This is the shell of a robot wrist joint, and it also carries the neighbouring link on a side branch. Its axis is z, from the output seam (0) to the cap (95).

- Seam: a gap ring Ø73.4 × 1 lies in the housing's mouth, at z = 0.1 to 1.1.
- Gear unit: lands Ø70.93 (z = 7.65 to 26) and Ø69.93 (42 to 50.5), with a plate stopping at z = 51. An O-ring at z = 22 seals the first land. Eight M3 × 30 ties on Ø63 come from the cap end, heads seated at 73. On the same circle, two M3 × 25 at ±y, seated alike, hold the plate, and a Ø3 locating pin at −x stands up to z = 55.
- Stator: Ø50 × 8 at z = 55.5, bonded, windings 4 mm beyond each end.
- Rear bearing: Ø21 × 4 at z = 68. Brake and board posts stand at z = 73 on Ø52, M2.5.
- Cap: Ø76, four M2.5 on Ø68. Under it a heat plate Ø73 × 1 is seated at z = 93.7.
- Branch: axis along x at z = 53, face at x = 49. It takes a pilot Ø51.96 × 9.7 with seats for four M6 cone-point screws, 5.2 behind the face at 45° to z, and a Ø3 dowel on Ø45, 75° from +z toward −y.
- A Ø4.2 cable bundle runs from branch to cap end. Three Ø1.1 motor leads join it from the windings.

Loads are 28 N m of torque and 90 N m of bending at the branch. Splashed and touched; 1,500 a year.

At 1,500 a year a permanent mould pays, so the shell is gravity die-cast in A356, then bored and painted. Barrel and branch are both Ø76, to match the cap.

Behind a shallow Ø73.6 recess at the seam, the bores step down: Ø71, Ø70, Ø50.06, Ø48, Ø21. One setting can therefore cut gear, stator and bearing seats on one axis. The barrel is 3 mm thick round the Ø70 bore. A 5 mm web at z = 68 to 73 holds the rear bearing and parts the windings from the brake.

The branch neck is 12 mm thick, enough for radial M6 threads. They lie 5.5 mm behind the face, 0.3 mm deeper than the cone seats, so tightening draws the pilot's shoulder down. Its recess is 10 mm deep and leaves the pilot's end free.

Cables follow a 10 mm slot in from the branch, then a Ø10 port up through the web.

The part in build123d (millimetres):

```python
"""Small housing."""

import math
from collections import namedtuple
from dataclasses import dataclass
from build123d import *

PITCH = {2.5: 0.45, 3: 0.5, 4: 0.7, 5: 0.8, 6: 1, 8: 1.25, 10: 1.5}
CLEAR = {2.5: 2.9, 3: 3.4, 4: 4.5, 5: 5.5, 6: 6.6, 8: 9}
DRILL_POINT = 140
BOND = 0.06
PIN_PLAY = 0.03
LEAD, ORING_LEAD = 0.5, 0.8  # lead-in chamfers
RIM_BREAK = 0.3  # round each machined face of the castings
SEAM = 0.5
BLEND_LOW, BLEND_HIGH = 9, 3.5  # branch into barrel, on the output side and on the cap side
GASKET_SEAT = 0.3
CAP_SCREW_IN = 4
MARK_W, MARK_DEPTH, MARK_L, FACE_MARK_L = 1.5, 0.4, 3.5, 2  # the zero marks on the two sides of each seam
GAP_RING_T, GAP_RING_PLAY = 1, 0.6  # the sizes between the two links may take 0.4 of this play
PLATE_T = 3
WAVE_HUB = 6
TIE_IN = 5
HIGH_LAND = 6
SPRING_H = 1
CABLE_WAY = 10
SEAT_STEP = 0.2
TUBE_SEAL_W = 2
SPACER = 2
READER_T = 1
HEAT_PLATE_T = 1
STANDOFF_ANGLES, BRAKE_ANGLES, PLATE_SCREW_ANGLES = (60, 140, 220, 300), (45, 165, 285), (90, 270)
EIGHT = tuple(22.5 + 45 * k for k in range(8))
FOUR = (45, 135, 225, 315)
RECESS_DEPTH = 10
CONE_SCREW = 6
CONE_Z = -5.5
DOWEL_ANGLE = 75
DOWEL_OUT = 3


@dataclass(eq=False)
class Size:
    """One of the two sizes of joint module."""
    name: str
    r: float  # barrel and branch
    length: float
    branch_z: float
    branch_x: float
    pilot: float  # output flange, and its recess in the next link
    cone_screws: int
    seal_track: float
    flange_bore: float
    bolt: float  # flange to hub
    bolt_pcd: float
    bolt_places: int  # one of them is taken by the dowel
    roller_bore: float
    roller_od: float
    clamp_screw: float
    hub_top: float
    tube_od: float
    gear: int
    cup_length: float
    cup_boss: float
    cup_boss_t: float
    cup_pcd: float
    cup_screw: float
    cup_screws: int
    cup_turn: float  # sets them between the output screws
    spline_od: float  # the stator has the same diameter
    spline_w: float
    spline_pcd: float
    spline_screws: int
    carrier_top: float
    tie_length: float
    stack: float
    winding: float
    stator_bore: float
    rotor_bore: float
    shaft: float
    bearing: str
    bearing_od: float
    bearing_w: float
    clip_t: float  # DIN 471
    clip_groove: float
    seal_od: float
    seal_w: float
    spring_t: float
    standoff: float
    standoff_r: float
    brake_od: float
    lock_angle: float

    def __post_init__(s):
        s.gear_bore, s.bay = 2 * s.r - 6, 2 * s.r - 13
        s.tie_r, s.rebate = s.bay / 2, 2 * s.r - 2.6
        s.entry_bore, s.land_z = s.gear_bore + 1, s.carrier_top - HIGH_LAND
        s.pilot_wall = s.bolt + 4
        s.pilot_r = (s.pilot - s.pilot_wall) / 2
        s.tube_id, s.cup_bore, s.mouth = s.tube_od - 3, s.tube_od + 2, s.tube_od + 8
        s.tube_ground, s.tube_seat, s.shaft_seat = s.tube_od - SEAT_STEP, s.tube_od - 1, s.shaft - 1.2
        s.pitch_d = 2.54 * s.gear
        s.spline_z = s.hub_top + s.cup_length
        s.wave_top = s.spline_z + s.spline_w - 0.3
        s.wave_z = s.spline_z - WAVE_HUB
        s.clip_z, s.shaft_z = s.wave_z - s.clip_t - 0.1, s.wave_z - s.clip_t - TUBE_SEAL_W - 0.5
        s.plate_top = s.carrier_top + PLATE_T
        s.seal_z = s.carrier_top - 3
        s.front_z = s.seal_z + s.seal_w + 1.6
        s.stop_z, s.snap_z = s.front_z - s.clip_t - 0.05, s.front_z + s.bearing_w
        s.snap_top = s.snap_z + s.clip_t + 0.1
        s.boss_top = s.snap_top + 1.2
        s.stack_z = s.plate_top + 0.5 + s.winding
        s.stack_top = s.stack_z + s.stack
        s.web_z = s.stack_top + s.winding + 0.5
        s.board_z, s.heat_z = s.length - 5, s.length - GASKET_SEAT - HEAT_PLATE_T
        s.reader_z = s.board_z - SPACER - READER_T
        s.floor = s.reader_z - s.standoff
        s.rear_z = s.floor - SPRING_H - s.bearing_w
        s.brake_top, s.shaft_top, s.track_z, s.tube_top = s.reader_z - 5, s.reader_z - 3.5, s.reader_z - 1.5, s.reader_z + 2
        s.disc_z, s.ring_z, s.nut_z = s.brake_top - 3.5, s.shaft_top + 0.6, s.track_z + 1
        s.tie_seat = s.carrier_top + s.tie_length - TIE_IN
        s.port_x = s.bay / 2 - CABLE_WAY / 2 - 0.5
        s.board_r, s.bridge_x, s.clamp_pad = s.bay / 2 - 1, -s.tube_od / 2 - 8.5, s.tube_od + 12
        s.bolt_angles = [180 + 360 * k / s.bolt_places for k in range(1, s.bolt_places)]
        s.cone_angles = [360 * (k + 0.5) / s.cone_screws for k in range(s.cone_screws)]
        s.cup_angles = [s.cup_turn + 360 * k / s.cup_screws for k in range(s.cup_screws)]


LARGE = Size("Large", r=45, length=109, branch_z=60, branch_x=55,
             pilot=66, cone_screws=6, seal_track=50, flange_bore=30, bolt=4, bolt_pcd=38, bolt_places=12,
             roller_bore=45, roller_od=70, clamp_screw=3, hub_top=21, tube_od=14,
             gear=20, cup_length=21.3, cup_boss=32, cup_boss_t=3, cup_pcd=24, cup_screw=5, cup_screws=8, cup_turn=7.5,
             spline_od=70, spline_w=7.5, spline_pcd=62, spline_screws=16, carrier_top=53.5, tie_length=35,
             stack=10, winding=5, stator_bore=51, rotor_bore=40, shaft=20, bearing="BEARING 6804", bearing_od=32, bearing_w=7,
             clip_t=1.2, clip_groove=18, seal_od=26, seal_w=4, spring_t=0.4, standoff=17, standoff_r=31, brake_od=54, lock_angle=0)
SMALL = Size("Small", r=38, length=95, branch_z=53, branch_x=49,
             pilot=52, cone_screws=4, seal_track=40, flange_bore=23, bolt=3, bolt_pcd=29, bolt_places=10,
             roller_bore=35, roller_od=60, clamp_screw=2.5, hub_top=20, tube_od=10,
             gear=14, cup_length=18.5, cup_boss=24, cup_boss_t=2.4, cup_pcd=18, cup_screw=4, cup_screws=6, cup_turn=0,
             spline_od=50, spline_w=6, spline_pcd=44, spline_screws=8, carrier_top=48, tie_length=30,
             stack=8, winding=4, stator_bore=35, rotor_bore=26, shaft=15, bearing="ball bearing 6702, 15 x 21 x 4", bearing_od=21, bearing_w=4,
             clip_t=1, clip_groove=13.4, seal_od=21, seal_w=3, spring_t=0.25, standoff=14, standoff_r=26, brake_od=40, lock_angle=180)
END_WALL = 15
UP = (Align.CENTER, Align.CENTER, Align.MIN)
FLIP = Rot(180, 0, 0)


def up(z):
    return Pos(0, 0, z)


def circle_of(r, angles, z=0, down=False):
    """Places on a bolt circle, looking up or down."""
    return [Rot(0, 0, a) * Pos(r, 0, z) * (FLIP if down else Pos()) for a in angles]


def radial(r, angle, z):
    """A place on a round wall, looking outward."""
    return Rot(0, 0, angle) * Pos(r, 0, z) * Rot(0, 90, 0)


def chamfered(profile):
    """The corners of a half section; a third number breaks that corner."""
    corners = []
    for k, (r, z, *size) in enumerate(profile):
        for other in (profile[k - 1], profile[(k + 1) % len(profile)]) if size else ():
            share = size[0] / math.dist((r, z), other[:2])
            corners.append((r + (other[0] - r) * share, z + (other[1] - z) * share))
        if not size:
            corners.append((r, z))
    return corners


def half_section(profile):
    """The sketch of a round piece from its corners (radius, z)."""
    with BuildSketch(Plane.XZ) as sketch:
        with BuildLine():
            Polyline(chamfered(profile), close=True)
        make_face()
    return sketch.sketch


Holes = namedtuple("Holes", "kind places d depth through pitch seat sink point", defaults=(True, 0, None, 0, DRILL_POINT))


def drilled(places, d, depth, seat=None, sink=0):
    """Through holes; seat is a counterbore's diameter and depth, sink a countersink's diameter."""
    return Holes("drill", places, d, depth, True, 0, seat, sink)


def tapped(places, d, depth, through=False, pitch=0, seat=None):
    return Holes("tap", places, d, depth, through, pitch or PITCH[d], seat)


def reamed(places, d, depth, through=False, sink=0):
    return Holes("ream", places, d, depth, through, sink=sink)


def pilot_drill(holes):
    """Diameter of the drill, and how deep it cuts at full size."""
    d, extra = {"drill": (holes.d, 0), "tap": (holes.d - holes.pitch, 1.6 * holes.pitch), "ream": (round(holes.d) - 0.2, 0.7)}[holes.kind]
    return d, holes.depth + (0 if holes.through else extra)


def cut_holes(table):
    """Cuts a table of holes into the piece that is being built."""
    for holes in table:
        r, (drill, deep) = holes.d / 2, pilot_drill(holes)
        mouth = [(r, 0)]
        if holes.seat:
            mouth = [(holes.seat[0] / 2, 0), (holes.seat[0] / 2, -holes.seat[1]), (r, -holes.seat[1])]
        if holes.sink:
            mouth = [(holes.sink / 2, 0), (r, r - holes.sink / 2)]
        point = drill / 2 / math.tan(math.radians(holes.point / 2))
        end = [(0, -deep)] if holes.through else [(drill / 2, -holes.depth), (drill / 2, -deep), (0, -deep - point)]
        cutter = Solid.revolve(half_section(list(dict.fromkeys([(0, 0), *mouth, (r, -holes.depth), *end]))).face(), 360, Axis.Z)
        with Locations(*holes.places):
            add(cutter, mode=Mode.SUBTRACT)


def turned(profile, holes=()):
    """A round piece: one revolve, then its holes."""
    with BuildPart() as piece:
        revolve(half_section(profile), Axis.Z)
        cut_holes(holes)
    return piece.part


def cone_places(s, r, face=Pos(), z=CONE_Z):
    """The places of a coupling's screws; the face's z points out of the link."""
    return [face * radial(r, a, z) for a in s.cone_angles]


def neck_holes(s, face, proud=0.5):
    """The threads of a coupling's screws, from so far outside the neck."""
    return tapped(cone_places(s, s.r + proud, face), CONE_SCREW, s.r + proud - s.pilot / 2 + 0.5, True)


def face_dowel_hole(s, face, point=DRILL_POINT):
    """The hole for the pilot's dowel, in the floor of the recess."""
    return reamed([face * p for p in circle_of(s.pilot_r, [DOWEL_ANGLE], -RECESS_DEPTH)], s.bolt + PIN_PLAY, DOWEL_OUT + 0.2)._replace(point=point)


def joint_face_recess(s, face, through=False):
    """The recess for a pilot; one that goes through an end wall has the cable mouth in its middle."""
    floor = [(s.mouth / 2, -RECESS_DEPTH), (s.mouth / 2, -END_WALL - 1), (0, -END_WALL - 1)] if through else [(0, -RECESS_DEPTH)]
    return turned([(0, 0), (s.pilot / 2 + LEAD, 0), (s.pilot / 2, -LEAD), (s.pilot / 2, -RECESS_DEPTH), *floor]).moved(face)


Marks = namedtuple("Marks", "places length")


def zero_marks(r, angles, face, length=FACE_MARK_L):
    """Notches in the rim of a face."""
    return Marks([face * p for p in circle_of(r + MARK_W / 2 - MARK_DEPTH, angles)], length)


def cut_marks(table):
    for marks in table:
        with Locations(*marks.places):
            add(Solid.make_cylinder(MARK_W / 2, marks.length + 1, Plane.XY.offset(-marks.length)), mode=Mode.SUBTRACT)


def break_rims(r, *faces):
    """Chamfers the rims of round faces of the piece that is being built; each face's z points out of it."""
    cutter = Solid.revolve(half_section([(r - 2 * RIM_BREAK, RIM_BREAK), (r + RIM_BREAK, -2 * RIM_BREAK), (r + RIM_BREAK, RIM_BREAK)]).face(), 360, Axis.Z)
    with Locations(*faces):
        add(cutter, mode=Mode.SUBTRACT)


def branch(s):
    return Location(Plane((s.branch_x, 0, s.branch_z), (0, 0, 1), (1, 0, 0)))


def housing_skin(s, stock=0):
    """Barrel and branch of one diameter, with blends that run out to nothing at the flanks."""
    low, high, weights = 1 + BLEND_LOW / s.r, 1 + BLEND_HIGH / s.r, (1, math.sqrt(0.5), 1)

    def wedge(below, above):
        corners = [(0, -2 * s.r, s.branch_z), (2 * s.r, -2 * s.r, s.branch_z - 2 * s.r * below), (2 * s.r, -2 * s.r, s.branch_z + 2 * s.r * above)]
        return Solid.extrude(Face(Wire.make_polygon(corners)), (0, 4 * s.r, 0))

    barrel = Solid.make_cylinder(s.r, s.length - SEAM + 2 * stock, Plane((0, 0, SEAM - stock), (-1, 0, 0), (0, 0, 1))) - wedge(low, high)
    neck = Solid.make_cylinder(s.r, s.branch_x + stock, Plane((0, 0, s.branch_z), (0, 1, 0), (1, 0, 0))) & wedge(1 / low, 1 / high)
    faces = [f for f in barrel.faces() + neck.faces() if f.geom_type != GeomType.PLANE or max(map(abs, f.normal_at())) > 0.99]
    for spread, way in ((low, -1), (high, 1)):
        for y in (s.r, -s.r):
            poles = [[(x * s.r, 0, s.branch_z + way * z * s.r), (x * s.r, y, s.branch_z + way * z * s.r), (0, y, s.branch_z)] for x, z in ((1, spread), (1, 1), (spread, 1))]
            faces.append(Face.make_bezier_surface(poles, [[a * b for b in weights] for a in weights]))
    return Solid(Shell(faces)).fix()


def housing_bores(s):
    """Diameter and end of each bore from the output side: gap ring, the gear carrier's two lands, stator, windings and rear bearing."""
    return [(2 * s.r - 2.4, GAP_RING_T + GAP_RING_PLAY), (s.entry_bore, s.land_z), (s.gear_bore, s.plate_top), (s.spline_od + BOND, s.stack_top), (s.spline_od - 2, s.web_z), (s.bearing_od, s.floor)]


def housing_holes(s):
    return [drilled(circle_of(s.tie_r, EIGHT + PLATE_SCREW_ANGLES, s.length), CLEAR[3], s.length - s.plate_top, (6, s.length - s.tie_seat)),
            tapped(circle_of(s.r - CAP_SCREW_IN, FOUR, s.heat_z), 2.5, 6.5),
            tapped(circle_of(s.standoff_r, STANDOFF_ANGLES + BRAKE_ANGLES, s.floor), 2.5, s.floor - s.web_z if s is LARGE else 6.8, s is LARGE),
            reamed(circle_of(s.tie_r, [180], s.plate_top, True), 3 + PIN_PLAY, 5, True, 4),
            face_dowel_hole(s, branch(s)), neck_holes(s, branch(s))]


def housing_marks(s):
    return [zero_marks(s.r, (0, 180), up(SEAM) * FLIP, MARK_L), zero_marks(s.r, (90, 270), branch(s))]


def cable_slot(s):
    """Heights of the centres of the slot's two round ends, and the x of its floor."""
    return s.branch_z + 4, s.branch_z + s.seal_track / 2 - 7, s.spline_od / 2 + 1.5


s = SMALL

inside, low = [(0, SEAM)], SEAM
for k, (d, end) in enumerate(housing_bores(s)):
    inside += [(d / 2, low, ORING_LEAD if k == 1 else 0.3) if k in (1, 2, 3, 5) else (d / 2, low), (d / 2, end)]
    low = end
inside += [(s.bay / 2, s.floor), (s.bay / 2, s.heat_z), (s.rebate / 2, s.heat_z), (s.rebate / 2, s.length), (0, s.length)]
first, last, floor = cable_slot(s)
with BuildPart() as piece:
    add(housing_skin(s))
    revolve(half_section(inside), Axis.Z, mode=Mode.SUBTRACT)
    add(joint_face_recess(s, branch(s)), mode=Mode.SUBTRACT)
    with BuildSketch(Plane.YZ.offset(floor)):  # slot for the harness
        SlotCenterPoint((0, (first + last) / 2), (0, last), CABLE_WAY)
    extrude(amount=s.branch_x - floor, mode=Mode.SUBTRACT)
    with Locations((s.port_x, 0, s.stack_top + 1)):  # port through the web
        Cylinder(CABLE_WAY / 2, s.floor - s.stack_top, align=UP, mode=Mode.SUBTRACT)
    break_rims(s.r, up(SEAM) * FLIP, up(s.length), branch(s))
    cut_holes(housing_holes(s))
    cut_marks(housing_marks(s))

result = piece.part
```
